Please design the pair of front legs for a 9 g toy insect that shakes itself along a desk.

Datum is a point on the body's flat underside, on the centre line. The floor is 36 mm below. The legs are held at the datum by a bead of hot glue, 12 mm across and 4.5 mm deep, and are set leaning 5 degrees forward. Two live solder points hang 1.1 mm down, 4 mm ahead of the datum and 11.25 mm to each side. Keep clear of them.

Both feet must touch the floor together. They should stand at least 24 mm apart, so that the bug doesn't tip on a sloping desk. The compartment allows 60 mm.

In use the feet slip about 95 times a second, with up to 0.03 N sideways. Pupils will bend the legs and must be able to bend them back. The yearly number is 3,000 pairs.

One wire makes both legs, so a single bend fixes their spread and equal length. Mild steel can be bent back by hand. A wire bender forms it without a mould.

The bend has a centre-line radius of 5 mm, and the glue bead holds its top, down to 3 mm below the body. From there each leg spreads 17 degrees. The feet stand 29 mm apart, and the wire is far below the solder points by the time it passes their width. The piece is flat, and the lean comes from the jig. Its length allows for the tilt of the cut ends, whose lower rims stand on the floor.

The wire is 0.9 mm thick, with a modulus of 0.072 mm3. The glue lets go of it 33 mm above the floor. Slipping gives 0.03 x 33 / 0.072 = 14 MPa. Yield, at 235 MPa, starts at 0.5 N.

CAD program (build123d, mm):

```python
"""Front legs."""

import math
from build123d import *

STAND = 36  # floor to the underside of the board
LEG_D = 0.9
LEG_DROP = 0.5  # the front bend lies against the board, on a film of glue
FRONT_LEAN, FRONT_SPREAD = 5, 17
FRONT_R = 5


def foot_depth(lean, spread, drop):
    """From the bend under the board down to the middle of a cut end whose rim stands on the floor."""
    upright = math.cos(math.radians(lean)) * math.cos(math.radians(spread))
    return STAND - drop - LEG_D / 2 * math.sqrt(1 - upright ** 2)


def front_legs_line():
    """A flat, spread U with its crown at the origin."""
    depth = foot_depth(FRONT_LEAN, FRONT_SPREAD, LEG_DROP) / math.cos(math.radians(FRONT_LEAN))
    apex = FRONT_R / math.sin(math.radians(FRONT_SPREAD)) - FRONT_R
    half = (apex + depth) * math.tan(math.radians(FRONT_SPREAD))
    return [(0, -half, -depth), (0, 0, apex), (0, half, -depth)], [FRONT_R]


def centre_line(corners, radii):
    corners = [Vector(c) for c in corners]
    with BuildLine() as line:
        last = corners[0]
        for before, corner, after, radius in zip(corners, corners[1:], corners[2:], radii):
            come, go = (corner - before).normalized(), (after - corner).normalized()
            setback = radius * math.tan(math.radians(come.get_angle(go)) / 2)
            if last != corner - come * setback:
                Line(last, corner - come * setback)
            last = corner + go * setback
            TangentArc(corner - come * setback, last, tangent=come)
        Line(last, corners[-1])
    return line.wire()


def bent_wire(corners, radii, d):
    path = centre_line(corners, radii)
    with BuildPart() as wire:
        with BuildSketch(Plane(corners[0], z_dir=Vector(corners[1]) - Vector(corners[0]))):
            Circle(d / 2)
        sweep(path=path)
    return wire.part


result = bent_wire(*front_legs_line(), LEG_D)
```
